- Carries a small computer and an audio amplifier inside a robot's column, behind its two upright posts.
- Posts: each 20 mm wide, centred at x = ±45, with a slot for M5 nuts down the middle of its rear face.
- Free length along the posts: 257 to 516 mm from the floor. The rear cover's inside is 37 mm behind the posts.
- Computer: 64 x 90 x 24 mm including its heat sink, with holes 54 x 80 mm apart. It gives off 8 W, partly from its underside. A fan draws air up the column. It is 60 x 60 x 15 mm and sits in the middle of the rear cover's inside, 448 to 508 mm from the floor, so it leaves 22 mm behind the posts. Its four screws, 50 mm apart, reach 7 mm further in.
- Amplifier: 48 x 30 x 6.6 mm, two holes 40 mm apart.
- Both weigh 142 g together; the robot crosses door sills.
- Yearly need: 60.

Depth decides this part. The computer takes 24 of the 37 mm, so the tray must be flat and lie directly on the posts. I laser-cut it from 3 mm aluminium, with no folds.

It is 110 mm wide, flush with the posts' outer sides, and 170 mm long. Four M5 screws, at x = ±45 and 150 mm apart, run into the slots.

Six 4.2 mm holes take pressed-in M3 standoffs. These are 8 mm long including the plate, so the boards sit 5 mm above it. The heat sink then ends 8 + 24 = 32 mm behind the posts, with 5 mm left to the cover. That is too deep for the fan's place, so the computer lies below it: centred 400 mm from the floor, it ends at 445 mm, 3 mm short of the fan. The amplifier, centred at 484 mm, ends 8 + 6.6 = 14.6 mm behind the posts, and fits between the fan and the tray.

A 36 x 56 mm window under the computer lets air reach its underside. The computer's standoffs lie beyond its corners, with about 16 mm from window to hole.

CAD program (CadQuery, mm):

```python
"""Computer tray."""

import cadquery as cq

CLEAR = {3: 3.4, 4: 4.5, 5: 5.5, 6: 6.6}  # clearance holes, ISO 273 medium
CLINCH_HOLE = {3: 4.2, 4: 5.4}


def both_sides(*points):
    """Each point and its mirror image in x."""
    return [(side * x, *rest) for x, *rest in points for side in (-1, 1)]


MAST = (20, 40)
MAST_X = 45
MAST_SIDE = MAST_X + MAST[0] / 2
TRAY_FOOT, TRAY_TOP, TRAY_T = 342, 512, 3
TRAY_SCREWS = both_sides((MAST_X, TRAY_FOOT + 10), (MAST_X, TRAY_TOP - 10))
COMPUTER_AT = 400
COMPUTER_PITCH = (54, 80)
AMPLIFIER_AT = 484
MODULE_PITCH = 40


def grid(pitch, at=(0, 0)):
    return [(at[0] + i * pitch[0] / 2, at[1] + j * pitch[1] / 2) for j in (-1, 1) for i in (-1, 1)]


def tray_standoffs():
    return grid(COMPUTER_PITCH, (0, COMPUTER_AT)) + both_sides((MODULE_PITCH / 2, AMPLIFIER_AT))


# air reaches the computer's underside
air_opening = (
    cq.Workplane("XY")
    .center(0, COMPUTER_AT)
    .rect(36, 56)
    .extrude(TRAY_T)
    .edges("|Z")
    .fillet(8)
)

tray = (
    cq.Workplane("XY")
    .center(0, (TRAY_FOOT + TRAY_TOP) / 2)
    .rect(2 * MAST_SIDE, TRAY_TOP - TRAY_FOOT)
    .extrude(TRAY_T)
    .edges("|Z")
    .fillet(6)
    .cut(air_opening)
)

screw_holes = cq.Workplane("XY").pushPoints(TRAY_SCREWS).circle(CLEAR[5] / 2).extrude(TRAY_T)
standoff_holes = (
    cq.Workplane("XY").pushPoints(tray_standoffs()).circle(CLINCH_HOLE[3] / 2).extrude(TRAY_T)
)

result = tray.cut(screw_holes).cut(standoff_holes)
```
